A small rod turns the rotation of a feed motor into the rocking of a powder agitator, once a turn at up to 60 rpm. Seen along the motor's axis, a 14.9 mm round eccentric runs 3 mm off that axis; the agitator's shaft lies 24 mm above it and carries a 3.9 mm crank pin at 6.5 mm radius, which should swing about 28 degrees each way from nearly level. All of this sits in a closed pocket that leaves the rod 3.3 mm of depth: 27 mm in diameter round the motor's axis, continued upward 22.4 mm wide to a height of 34 mm. The motor can give 1.7 N m if the agitator jams. No one can grease it once it is shut in, and 240 are needed yearly.

With no grease and steel running in both eyes, I choose acetal, which serves as its own bearing. The link is milled from sheet to 3 mm, leaving 0.3 mm of side play in the pocket.

The eyes are 24.7 mm apart, which sets the crank nearly level at mid-swing. The large one has a 15 mm bore and is 20 mm across: its rim swings out to 3 + 10 = 13 mm, just inside the pocket's 13.5. The small one has a 4 mm bore and is 8 mm across. A 6 mm wide bar joins them, with 3 mm fillets at the eyes.

If the agitator jams at mid-stroke, the motor pushes with 1.7 N m / 3 mm = 567 N. The small eye's two 2 x 3 mm walls then see 47 MPa, below acetal's yield of about 65. Near the ends of the stroke the force climbs further, so a hard jam there can break the link.

The part in FreeCAD (millimetres):

```python
"""Agitator link. The origin is the middle of the large eye, on one face, not the motor's axis; X runs to the small eye."""

import FreeCAD as App
import Part
from FreeCAD import Vector

THROW = 3
ECCENTRIC_D = 15
LINK_T = 3
LINK_EYES = (20, 8)
LINK_W = 6
ROCKER_H = 24
ROCKER_ARM = 6.5
ROCKER_POSE = 4
ROCKER_PIN_D = 4


def turned(point, angle):
    return App.Rotation(Vector(0, 0, 1), angle).multVec(Vector(*point))


ROCKER_PIN = Vector(0, ROCKER_H, 0) + turned((ROCKER_ARM, 0, 0), ROCKER_POSE)  # across and above the motor's axis
LINK_RUN = ROCKER_PIN - Vector(THROW, 0, 0)
LINK_L = LINK_RUN.Length

small_eye = Vector(LINK_L, 0, 0)

link = Part.makeBox(LINK_L, LINK_W, LINK_T, Vector(0, -LINK_W / 2, 0))
link = link.multiFuse([
    Part.makeCylinder(LINK_EYES[0] / 2, LINK_T),
    # turned so that the seam lies inside the bar
    Part.makeCylinder(LINK_EYES[1] / 2, LINK_T, small_eye).rotated(small_eye, Vector(0, 0, 1), 180),
]).removeSplitter()

# the upright edges where the bar meets the eyes
corners = [
    e for e in link.Edges
    if abs(abs(e.CenterOfMass.y) - LINK_W / 2) < 0.01 and abs(e.CenterOfMass.z - LINK_T / 2) < 0.01
]
link = link.makeFillet(3, corners)

link = link.cut(Part.makeCylinder(ECCENTRIC_D / 2, LINK_T + 2, Vector(0, 0, -1)))
link = link.cut(Part.makeCylinder(ROCKER_PIN_D / 2, LINK_T + 2, Vector(LINK_L, 0, -1)))

result = link
Part.show(result)
```
